Two of these per camera head, 600 a year, carry the camera's platform between the tilt hubs. Heights are from the tilt axis, in mm.

Each hub has a 40 mm face, 54 from the middle, with a 19.2 spigot standing 1.5 proud towards the camera, and M3 threads on a 16.3 radius to the front, the rear and below. There must be no lost motion between hub and cradle.

The platform's underside is at -27. Its M3 screws come down 40 from the middle, 14 to front and rear. The camera's power plug reaches 51 from the middle and slides past your piece when the camera is balanced.

The payload is 1 kg. A 100 N sideways push on the camera can pass through one side alone. The piece is in full view of the audience.

Between the hub's face at 54 mm and the plug at 51 there are 3 mm, so the side must be thin and flat. It is 2 mm DC01, which leaves 1 mm, with its hub screws sunk flush on the camera's side. Their cones also centre the screws and remove the play between hub and cradle.

One bend makes an L. The foot turns in under the platform to 35 mm from the middle, and holds two self-clinching nuts.

The plate is 50.6 mm wide. Taking the hub as a hinge, a sideways push has a lever of 27 mm to the foot: 2.7 N m. At the foot's two nut holes, (50.6 - 8.4) × 2²/6 = 28 mm³ sees 96 MPa, which the steel takes.

A slot 19.4 mm wide, open at the top, takes the hub's spigot in its round end. Two rounded ears with 4.5 mm holes stand beside it. The blank is laser-cut, tumbled after bending and powder coated, as it stays in view.

The model, in build123d:

```python
"""Cradle side. x runs outward from the head's middle; the tilt axis, from which the brief's heights count, lies at z = TILT_Z."""

import math
from build123d import *

TILT_Z = 241.5
SHEET, THICK_SHEET = 1.5, 2  # bent with an inside radius of one thickness
M3_CLEAR = 3.4
M3_SINK = 5.5
CLINCH_HOLE = 4.2
ARM_X = 60
HUB_FACE = -6
HUB_SCREW_R = 16.3
EAR_Y, EAR_R, EAR_Z, EAR_HOLE = 17.5, 7.8, 260.2, 4.5
SIDE_X, SIDE_FOOT_X = ARM_X + HUB_FACE, 35
PLATFORM_Z = 214.5
PLATFORM_SCREWS = [(x, y) for x in (-40, 40) for y in (-14, 14)]


def polar(r, degrees):
    return r * math.cos(math.radians(degrees)), r * math.sin(math.radians(degrees))


def facing(point, normal):
    """A place on a face, with z pointing out of it."""
    return Plane(origin=point, z_dir=normal).location


def folded(middle, thick=SHEET, bend=None):
    """The section of a bent sheet about its middle line; bend is the inside radius."""
    with BuildSketch() as section:
        with BuildLine():
            FilletPolyline(*middle, radius=(bend or thick) + thick / 2)
        trace(line_width=thick)
    return section.sketch


HUB_HOLES = [polar(HUB_SCREW_R, 90 * k) for k in range(4)]
SIDE_SCREWS = [HUB_HOLES[k] for k in (0, 2, 3)]  # the top one lies between the ears

x, z = SIDE_X - THICK_SHEET / 2, PLATFORM_Z - THICK_SHEET / 2
with BuildPart() as side:
    with BuildSketch(Plane.XZ):
        add(folded([(SIDE_FOOT_X, z), (x, z), (x, EAR_Z)], THICK_SHEET))
    extrude(amount=EAR_Y + EAR_R, both=True)
    with BuildSketch(Plane.YZ.offset(SIDE_X)):
        with Locations((-EAR_Y, EAR_Z), (EAR_Y, EAR_Z)):
            Circle(EAR_R)
    extrude(amount=-THICK_SHEET)
    with BuildSketch(Plane.YZ.offset(SIDE_X)):
        SlotCenterPoint((0, EAR_Z), (0, TILT_Z), 2 * (EAR_Y - EAR_R))
        with Locations((-EAR_Y, EAR_Z), (EAR_Y, EAR_Z)):
            Circle(EAR_HOLE / 2)
    extrude(amount=-THICK_SHEET, mode=Mode.SUBTRACT)
    with Locations(*[facing((SIDE_X - THICK_SHEET, u, TILT_Z + v), (-1, 0, 0)) for u, v in SIDE_SCREWS]):  # the cones clock the hub without play
        CounterSinkHole(M3_CLEAR / 2, M3_SINK / 2, THICK_SHEET, 90)
    with Locations(*[(sx, sy, PLATFORM_Z) for sx, sy in PLATFORM_SCREWS if sx > 0]):
        Hole(CLINCH_HOLE / 2, THICK_SHEET)

result = side.part
```
